- The end piece of a pool robot's retrieval cord: it is caught with a pole hook and stores spare cord.
- Datum: underside of a round cover that closes its top, on the common axis.
- Cover: 46 mm across, with a 4 mm hole for the cord. Four springy fingers on a 12.4 mm circle reach 11.5 mm down; their catches swell to 13.5 mm, 8.6 mm down.
- Ball: hollow, 41 mm across, with about 25 g of lift. The cord runs through it, and it rests on the cover.
- Cord: 2.5 mm polyester braid. At least 1.5 m must be stored, and the length must be set by hand without a knot.
- Hook: 8 mm rod, 25 mm throat.
- Load: 125 N, from the hook to the cord, which leaves through the cover.
- It should float; sun and chlorinated water.
- 60,000 a year.

PP floats by itself, stands chlorine and moulds in one piece, so hook ring and spool become one part. Sun makes plain PP brittle, so the grade must be UV-stabilised. The part's own lift is only 2.2 g, and 1.9 m of wet cord weighs 1.7 g under water. The 0.5 g between them is too little to rely on, so the ball has to keep them up.

The ring is a triangle with bars 15 mm wide and 14 mm thick, hollow below with walls of about 2 mm. It has room inside for the hook, and 11 mm between ring and spool for the 8 mm rod. A bar measures 21 mm from corner to corner, so it turns freely in the hook's 25 mm throat.

Three sloping legs join them. With the hook on one bar, two legs carry most of the load: 62.5 N each, at 34°, is 110 N along the leg, or 4 MPa on 30 mm². Bending comes on top and has to be tested. It isn't small: the pull runs from the bar to the cover's hole, and passes 7 mm beside the point at which the legs aim. 125 N × 7 mm is 880 N mm; on two legs of 2.5 × 6 mm, with 30 mm³ edgewise, that would be 29 MPa. With 8 MPa along such thin legs it would make 37 MPa, and PP yields at 30 to 35 MPa. So the legs are 5 mm thick, which halves both: 18 MPa in all.

Bending sets the depth of the ring's bars, too. The legs stand 57 mm apart, so the hook bends a bar with 125 × 57 / 4 = 1780 N mm. On the 44 mm³ of a hollow section 7 mm deep that would be 41 MPa, and the other bars twist too easily to hold its ends much. At 14 mm, with the same walls, it is 171 mm³, and 10 MPa.

The barrel is 18 mm across and 20 mm high. Eight turns in three layers hold 1.9 m within the 34 mm flange. A V-notch in the flange narrows from 4.4 to 1.2 mm and jams the cord at any length.

The bore is 12.6 mm. A sloping ledge, 8 mm down, holds the cover's catches.

The model, in CadQuery:

```python
"""Float. A triangular ring for the pole's hook, with three legs that carry the cord's spool.

z = 0 is halfway up the ring; the brief's datum, the cover's underside, is at z = 40."""

import math
import cadquery as cq

DRAFT = 1
FINE_DRAFT = 0.6  # the legs' sides
FLOAT_R, FLOAT_BAR = 33, 15  # from the middle to a side
FLOAT_Z = (-7, 7)  # the ring's bars need this depth, as the hook bends them
SPOOL_Z = (20, 40)
SPOOL_D = 18
CLEAT_ANGLE, SNAP_R, SNAP_DEPTH = 60, 6.3, 8


def slope(degrees):
    return math.tan(math.radians(degrees))


def polar(radius, degrees):
    return radius * math.cos(math.radians(degrees)), radius * math.sin(math.radians(degrees))


def outline(corners, radius, inset, z):
    """A wire with these convex corners (x, y), counted anticlockwise, rounded and moved in by inset."""
    points, arcs = [cq.Vector(x, y, 0) for x, y in corners], []
    radius = max(radius - inset, 0.5)
    for k, here in enumerate(points):
        come = (here - points[k - 1]).normalized()
        go = (points[(k + 1) % len(points)] - here).normalized()
        turn = come.getAngle(go)
        inward = cq.Vector(-come.y - go.y, come.x + go.x, 0).normalized()
        corner = here + inward * (inset / math.cos(turn / 2)) + cq.Vector(0, 0, z)
        reach, bulge = radius * math.tan(turn / 2), radius / math.cos(turn / 2) - radius
        arcs.append((corner - come * reach, corner + inward * bulge, corner + go * reach))
    edges = []
    for arc, following in zip(arcs, arcs[1:] + arcs[:1]):
        edges.append(cq.Edge.makeThreePointArc(*arc))
        edges.append(cq.Edge.makeLine(arc[2], following[0]))
    return cq.Wire.assembleEdges(edges)


def pad(corners, radius, z0, z1, draft=DRAFT, inset=0):
    """An outline at z0, drawn to z1 with draft: it narrows on the way."""
    ends = [outline(corners, radius, inset, z0), outline(corners, radius, inset + (z1 - z0) * slope(draft), z1)]
    return cq.Workplane(obj=cq.Solid.makeLoft(ends, True))


def triangle(side):
    """Corners of a triangle whose sides lie so far from its middle."""
    return [polar(2 * side, angle) for angle in (0, 120, 240)]


low, high = SPOOL_Z
bottom, top = FLOAT_Z
ring = [polar(54, angle + side) for angle in (0, 120, 240) for side in (-8, 8)]
hole = triangle(FLOAT_R - FLOAT_BAR)

frame = pad(ring, 1.5, bottom, top, 8).cut(pad(hole, 3, bottom, top))
hollow = pad(ring, 1.5, bottom, top - 2, 8, 2).cut(pad(hole, 3, bottom, top - 2, -DRAFT, -2))
frame = frame.cut(hollow)

# 5 mm thick, as the pull passes beside the point at which the legs aim
leg = (
    cq.Workplane("XZ")
    .polyline([(31.3, top - 2), (38.7, top - 1), (18.8, low - 0.3), (11, low - 1)])
    .close()
    .extrude(4, both=True)
    .intersect(cq.Workplane("XY").rect(80, 6.2).extrude(low, taper=FINE_DRAFT))
)
for angle in (0, 120, 240):
    frame = frame.union(leg.rotate((0, 0, 0), (0, 0, 1), angle))

inner = SPOOL_D / 2 - 1.8
spool = (
    cq.Workplane("XZ")
    .polyline([
        (inner, low - 2),
        (17, low - 2),
        (17, low),
        (SPOOL_D / 2, low),
        (SPOOL_D / 2 - 0.3, high),
        (SNAP_R + 0.7, high),
        (SNAP_R + 0.1, high - 0.8),
        (SNAP_R, high - SNAP_DEPTH),
        (SNAP_R + 0.6, high - SNAP_DEPTH - 0.6),
    ])
    .close()
    .revolve(360, (0, 0, 0), (0, 1, 0))
)
frame = frame.union(spool)

# the cord jams in this cleat, and runs from under the spool up its bore
cleat = (
    cq.Workplane("XY", origin=(0, 0, low - 3))
    .polyline([(10, -0.6), (18, -2.4), (18, 2.4), (10, 0.6)])
    .close()
    .extrude(3)
    .rotate((0, 0, 0), (0, 0, 1), CLEAT_ANGLE)
)
result = frame.cut(cleat)
```
